- Turns a small gearmotor's rotation into the pull that bends a robot hand's knuckle. It must hold the load without power.
- All places lie along its axis, from the motor's shoulder. The pinion, 34 teeth of module 0.3, runs 8.7 mm to the side, from −6.1 to −4.3.
- Thrust bearing, 3 × 8 × 3.5 mm: −4.1 to −0.6. It takes the pull on a web that ends at +0.6.
- A bronze bush with a 3.05 mm hole guides the screw through the web. A nut 1.4 mm thick follows at 1.0 and takes a push.
- The driven plunger has an M3 × 0.5 thread 16.5 mm long. Its open end moves between 14.7 and 2.8.
- Pull: 210 N in use, 265 N at peak. Greased, friction about 0.1.
- Gear ratio: 34 to 24. 1,000 a year.

Holding without power asks for a fine thread. M3 × 0.5 has a lead angle of 3.4°, about half the friction angle of 6.6°, so the load can't turn it back. At 265 N its stress section of 5 mm² carries 53 MPa.

I turn the screw from hardened and tempered 420 bar and hob the 24 teeth on its end. In one piece, nothing between gear and thread can slip. The gear is 1.8 mm wide, like the pinion.

A 5 mm shoulder next to the gear bears on the thrust bearing, and a 3.005 mm journal is a light press in the bearing's washer. From there on the outside is 3 mm, so bush, nut and plunger all go on from the tip.

The tip lies at 18.2. With the plunger out, 3.5 mm of screw is still inside it. With the plunger drawn in, the tip stops 1.1 mm short of the thread's end.

CAD program (CadQuery, mm):

```python
"""Long screw."""

import math
import cadquery as cq

MODULE, GEAR_TEETH, GEAR_W, GEAR_GAP, BACKLASH = 0.3, 24, 1.8, 0.3, 0.04
SCREW_D = 3
MOTOR_WALL = 4
GEAR_Z = -MOTOR_WALL - GEAR_GAP - GEAR_W
THRUST_W = 3.5
WEB = (-0.6, 0.6)
STROKES = {"Short": dict(thread=10.9, plunger=10.6), "Middle": dict(thread=14.2, plunger=14.1), "Long": dict(thread=18.2, plunger=17.9)}


def polar(r, degrees):
    return r * math.cos(math.radians(degrees)), r * math.sin(math.radians(degrees))


def gear_outline(teeth):
    """Involute teeth of 20 degrees, one of them on +x."""
    pitch = MODULE * teeth / 2
    base, root, tip = pitch * math.cos(math.radians(20)), pitch - 1.25 * MODULE, pitch + MODULE
    involute = lambda r: math.sqrt(max(r * r / base**2 - 1, 0)) - math.acos(min(base / r, 1))
    half = lambda r: math.degrees((math.pi * MODULE / 2 - BACKLASH) / 2 / pitch + involute(pitch) - involute(r))
    outline = cq.Workplane("XY", origin=(0, 0, GEAR_Z)).moveTo(*polar(root, -half(root)))
    for k in range(teeth):
        turn = 360 * k / teeth
        rise, fall = ([polar(r, turn + way * half(r)) for r in (root, pitch, tip)] for way in (-1, 1))
        if k > 0:
            outline = outline.lineTo(*rise[0])
        outline = outline.threePointArc(rise[1], rise[2]).lineTo(*fall[2]).threePointArc(fall[1], fall[0])
    return outline.close()


SHOULDER_D, JOURNAL_D, JOURNAL_END, THRUST_Z = 5, 3.005, -2, WEB[0] - THRUST_W  # m5 in the bearing's washer
stroke = "Long"

tip = STROKES[stroke]["thread"]
gear = gear_outline(GEAR_TEETH).extrude(GEAR_W)
screw = (
    cq.Workplane("XZ")
    .polyline([
        (0, GEAR_Z),
        (SHOULDER_D / 2, GEAR_Z),
        (SHOULDER_D / 2, THRUST_Z),
        (JOURNAL_D / 2, THRUST_Z),
        (JOURNAL_D / 2, JOURNAL_END),
        (SCREW_D / 2, JOURNAL_END + 0.1),
        (SCREW_D / 2, tip - 0.35),
        (SCREW_D / 2 - 0.35, tip),
        (0, tip),
    ])
    .close()
    .revolve(360, (0, 0), (0, 1))
    .union(gear)
)

result = screw
```
